The handle lever of our breaker straddles a steel frame and rocks through about 28° on two of these, one on each side plate. We need 400,000 a year.

The side plate is 1.5 mm thick with a 3.1 mm hole on the lever's axis. Measured outwards from the plate's outer face, the lever's leg runs from 0.2 to 1.7 mm and the case wall stands at 2.3 mm. The leg ends in an open fork with a slot 4.2 mm wide, which is dropped on from the front.

Inside the frame the toggle's knee pin sweeps straight across the lever's axis, and the main springs pass 0.7 mm from the plate's inner face. These two springs hold the forks down, pulling up to 180 N each, so each side takes 180 N. The joint is greased and must last as long as the breaker.

A pin right through the frame would be the simplest pivot, but the knee pin sweeps across its place. Each plate therefore gets its own short stud, held by that plate alone.

Cold heading from C10C wire suits 400,000 a year and leaves the tail soft enough to rivet. Zinc plating protects it.

The bearing end is 4 mm across, for the 4.2 mm fork, and 2 mm long. It reaches 0.3 mm past the lever's leg and stays 0.3 mm short of the case wall. The tail is 3 mm across, so the step seats on the plate's outer face. Inside, the tail is upset to 4.25 mm across but only 0.6 mm high, because the springs pass at 0.7 mm.

The fork's load acts 0.95 mm from the plate. At the 3 mm section that gives 180 x 0.95/2.65 = 65 MPa in bending, which soft steel carries easily.

The part in CadQuery (millimetres):

```python
"""Lever stud."""

import cadquery as cq

SHEET = 1.5
PIN = 3
AXLE = 4


def tail(blank):
    """A rivet's end: plain as headed, upset once it is fitted."""
    return (PIN, 1.2) if blank else (4.25, 0.6)


blank = False

d, length = tail(blank)

result = (
    cq.Workplane("XY")
    .circle(AXLE / 2)
    .extrude(2)
    .faces("<Z")
    .workplane()
    .circle(PIN / 2)
    .extrude(SHEET)
    .faces("<Z")
    .workplane()
    .circle(d / 2)
    .extrude(length)
)
```
